Six of these locate the layers of a pump housing on a plastic mounting plate, and give screws a hold from both sides.
- The plate is 10 mm thick, with a 5 mm hole that opens to 7.2 mm over the last 2 mm at the back. Nothing may stand out behind.
- In front lie 14 mm of layers with 5 mm holes. They must slide on and off by hand, yet stay centred.
- A 6 mm cover closes the stack and must clamp the layers. Its M3 screw reaches up to 9.1 mm past the cover's back face and pulls with up to 250 N.
- From behind, M3 studs enter by up to 6 mm, independently of the front screw.
- Six a year.

Threads cut in the plastic would strip with repeated use, so each sleeve is a threaded metal post. It is turned from aluminium bar and parted off, which suits six pieces.

The body is 4.97 mm across for a sliding fit in 5 mm holes. Plate and layers add up to 24 mm; the sleeve is 23.5 mm long, so the cover bears on the layers before it can touch the sleeve. A flange, 7 mm across and 2 mm thick, sits in the plate's wider seat and takes the front screw's pull.

A 2.5 mm hole runs right through. It is tapped M3 for 10 mm in front and 8 mm behind, so the two screws never meet. The wall outside the thread is about 1 mm: 250 N on 12.3 mm² gives 20 MPa. Both ends are chamfered.

The part in CadQuery (millimetres):

```python
"""Sleeve. The flange takes the pull of the cover's screw; epoxy keeps the sleeve in the plate when that screw is out."""

import cadquery as cq

M3 = 3
M3_CORE = 2.5
LEAD_IN = 0.3
FIT_PLAY = 0.03  # comes off each locating shaft
PLATE_T = 10
CHEEK_T = 6
TRACK_T = 8
TRACK_Z = CHEEK_T
COVER_Z = TRACK_Z + TRACK_T
SLEEVE_D = 5
SLEEVE_FLANGE_D = 7
SLEEVE_FLANGE_T = 2
SLEEVE_L, SLEEVE_FRONT_THREAD, SLEEVE_REAR_THREAD = PLATE_T + COVER_Z - 0.5, 10, 8

sleeve = (
    cq.Workplane("XY")
    .circle(SLEEVE_FLANGE_D / 2)
    .extrude(SLEEVE_FLANGE_T)
    .union(cq.Workplane("XY").circle((SLEEVE_D - FIT_PLAY) / 2).extrude(SLEEVE_L))
    .faces("<Z or >Z")
    .edges()
    .chamfer(LEAD_IN)
    .faces(">Z")
    .workplane()
    .hole(M3_CORE)
    .faces(">Z")
    .workplane()
    .hole(M3, SLEEVE_FRONT_THREAD)
    .faces("<Z")
    .workplane()
    .hole(M3, SLEEVE_REAR_THREAD)
)

result = sleeve
```
